The end wall of a robot's roller conveyor is a 2 mm steel sheet rail that would lean outward when a tote pushes on it in braking. Design the knee that props its left end. x is to the right of the middle, y forward, z above the tray floor.

- Rail: inner face at y 340; it can be slotted at x -305, z 33 and 103.
- Tray: an M6 stud at x -326, y 240; upturned edge at x -338.
- Last roller: reaches x -317.5, its lowest point at z 153.
- Side panel: its flange comes in to x -310 beside the rail.

The nut is tightened from above, past the roller. The rail must be able to shift 1 mm before that. Braking gives 125 N on this knee's share of the rail, at z 218. The opposite rail uses the same piece turned round: 400 a year.

A triangular web with a bent foot carries this in one piece of 2 mm DC01, the rail's own thickness, laser-cut and bent once.

The web stands at x -304 to -306, 4 clear of the panel's flange. It is 138 high, which leaves 15 below the roller. From 12 wide at the top it slopes down to 20 high at its inner end, y 226. Two 30 mm tabs fill the rail's slots, so the knee places itself for TIG welding and ends flush with the rail's back.

The foot turns outward to x -334, which brings the nut beyond the roller and within reach of a socket. Its hole is 8 for an M6 stud, which gives the 1 mm of shift.

Braking makes 125 N x 218 mm = 27 N m. With the stud 100 mm inside the rail, it pulls with about 270 N.

The part in build123d (millimetres):

```python
"""Mirrored rail brace. Here z counts from the ground, and the tray floor lies at BED_Z = 272."""

import math
from functools import cache
from build123d import *

TOP_W = 680
TRAY_Z = 270
TRAY_T = 2
BED_Z = TRAY_Z + TRAY_T
BED_L = 680  # between the rails
TAB_L = 30
RAIL_T = 2
RAIL_Y = BED_L / 2
RAIL_STUD_HOLE = 8
BRACE_X, BRACE_FOOT, BRACE_TIP_Y, BRACE_TIP_H, BRACE_TOP, BRACE_TOP_W = 304, 30, 226, 20, 410, 12
BRACE_STUD_X, BRACE_STUD_Y, BRACE_TAB_Z = 326, 240, (305, 375)  # a socket reaches the nut from above, outside the last roller
CUT = Mode.SUBTRACT
RIGHT = (1, 0, 0)


def rounds(d, z, spots=((0, 0),), plane=Plane.XY, mode=Mode.ADD):
    """Round bosses between two heights over a plane."""
    with Locations(*[plane.location * Pos(u, v, sum(z) / 2) for u, v in spots]):
        Cylinder(d / 2, abs(z[1] - z[0]), mode=mode)


def holes(d, spots=((0, 0),), z=(-1000, 1000), plane=Plane.XY):
    rounds(d, z, spots, plane, CUT)


def pad(w, l, z, r=0, at=(0, 0), plane=Plane.XY, mode=Mode.ADD):
    """A rectangle with rounded corners, extruded between two heights over a plane."""
    with BuildSketch() as outline:
        with Locations(at):
            if r >= min(w, l) / 2:
                SlotOverall(max(w, l), min(w, l), rotation=90 * (l > w))
            else:
                RectangleRounded(w, l, r) if r else Rectangle(w, l)
    extrude(plane.offset(z[0]) * outline.sketch, amount=z[1] - z[0], mode=mode)


def fold(corners, t, plane, span, r=None):
    """Sheet of thickness t along the corners of its middle line, with bends of inner radius r, extruded over span."""
    r, line = r or t, [Vector(*c) for c in corners]
    left = [Vector(0, 0, 1).cross(b - a).normalized() * (t / 2) for a, b in zip(line, line[1:])]
    shifts = [left[0], *((a + b) / (1 + math.cos(math.radians(a.get_angle(b)))) for a, b in zip(left, left[1:])), left[-1]]
    with BuildSketch() as section:
        with BuildLine():
            Polyline(*(p + s for p, s in zip(line, shifts)), *[p - s for p, s in zip(line, shifts)][::-1], close=True)
        make_face()
        for corner, shift, a, b in zip(line[1:], shifts[1:], left, left[1:]):
            inward = shift * math.copysign(1, a.cross(b).Z)
            fillet(section.vertices().sort_by_distance(corner + inward)[0], r)
            fillet(section.vertices().sort_by_distance(corner - inward)[0], r + t)
    extrude(plane.offset(span[0]) * section.sketch, amount=span[1] - span[0], dir=plane.z_dir)


RAIL_BACK = RAIL_Y + RAIL_T


@cache
def make_rail_brace():
    """A knee that holds a rail upright against braking and pushing. It is welded to the rail, and its foot stands on a stud of the tray."""
    t, x, z = RAIL_T, BRACE_X + RAIL_T / 2, BED_Z + RAIL_T / 2
    with BuildPart() as brace:
        fold([(x, BRACE_TOP), (x, z), (BRACE_X + BRACE_FOOT, z)], t, Plane.XZ, (-RAIL_Y, -BRACE_TIP_Y))
        with BuildSketch(Plane.YZ):
            Polygon((BRACE_TIP_Y, BED_Z + BRACE_TIP_H), (RAIL_Y - BRACE_TOP_W, BRACE_TOP), (BRACE_TIP_Y, BRACE_TOP), align=None)
        extrude(amount=TOP_W, dir=RIGHT, mode=CUT)
        for tab_z in BRACE_TAB_Z:
            pad(t, TAB_L, (-RAIL_BACK, -RAIL_Y), at=(x, tab_z), plane=Plane.XZ)
        holes(RAIL_STUD_HOLE, [(BRACE_STUD_X, BRACE_STUD_Y)])
    return brace.part


@cache
def make_mirrored_rail_brace():
    with BuildPart() as brace:
        add(make_rail_brace())
        mirror(about=Plane.YZ, mode=Mode.REPLACE)
    return brace.part


result = make_mirrored_rail_brace()
```
